A gas purifier must stay dry for a year on the shelf, so each port needs a removable stopper that the customer keeps and uses again. Zero is the end face of the port's stub, outward positive.

The port is stainless, with a 40° conical seat (included angle) that is 5 mm wide at zero and narrows to a 3.35 mm bore. A screwed nut drives the stopper in with about 2 N·m. The nut's inner shoulder must come to rest at 4.2 mm, where it also rests on the customer's ferrules. The shoulder is 2 mm thick with a 3.4 mm hole, and the space in front of it is 6.7 mm across.

The nut comes off first, over the stopper, which is then lifted out by hand or with pliers. The seat must stay fit for ferrules. The gas side must not give off hydrocarbons. Quantity: 6,000 a year.

A solid cone sealing metal to metal needs no rubber that could give off hydrocarbons. I make it of C360 brass, softer than the stainless seat, so that the plug takes the marks.

Its nose is 3.7 mm across with a 34° cone. Being slimmer than the 40° seat, it touches only at the nose, 1.8 mm inside the stub, and the nut's force goes into a narrow ring. The cone grows to 6 mm, and the body is 6.0 mm long, which puts its back face at 4.2 mm for the nut.

A 3.3 mm stem passes the nut's 3.4 mm hole, so the nut lifts off over it. The stem ends 1.9 mm outside the nut and shows that the port is still closed. A round groove of 0.75 mm radius, down to 2.7 mm, gives pliers a hold. Everything is turned from round bar about one axis.

CAD program (FreeCAD, mm):

```python
"""Shipping plug. Origin at the nose. One solid cone, which the nut clamps into the seat."""

from math import radians, tan

import FreeCAD as App
import Part
from FreeCAD import Vector

FERRULE_D = 6
NOSE_D, NOSE_ANGLE = 3.7, 34  # more slender than the seat, so that the nose seals on a narrow ring
FRONT_L, MOUTH_D = 4.3, 4.5
BACK_L = 2.1
NUT_L = 11.9
CHAMBER_L = 9.9
HEAD_D, HEAD_L, WAIST_D, WAIST_R = 3.3, 1.9, 2.7, 0.75  # the head slips through the nut, which then serves the line
NOSE_SLOPE = tan(radians(NOSE_ANGLE / 2))
NOSE_L = (FERRULE_D - NOSE_D) / 2 / NOSE_SLOPE
PLUG_L = FRONT_L - (MOUTH_D - NOSE_D) / 2 + BACK_L  # as long as a nested pair of ferrules
STEM_L = NUT_L - CHAMBER_L + HEAD_L


def nose_cone(length):
    cone = Part.makeCone(NOSE_D / 2, FERRULE_D / 2, NOSE_L)
    return cone.fuse(Part.makeCylinder(FERRULE_D / 2, length - NOSE_L, Vector(0, 0, NOSE_L)))


plug = nose_cone(PLUG_L)
plug = plug.fuse(Part.makeCylinder(HEAD_D / 2, PLUG_L + STEM_L)).removeSplitter()
plug = plug.cut(Part.makeTorus(WAIST_D / 2 + WAIST_R, WAIST_R, Vector(0, 0, PLUG_L + STEM_L - HEAD_L / 2)))

result = plug
Part.show(result)
```
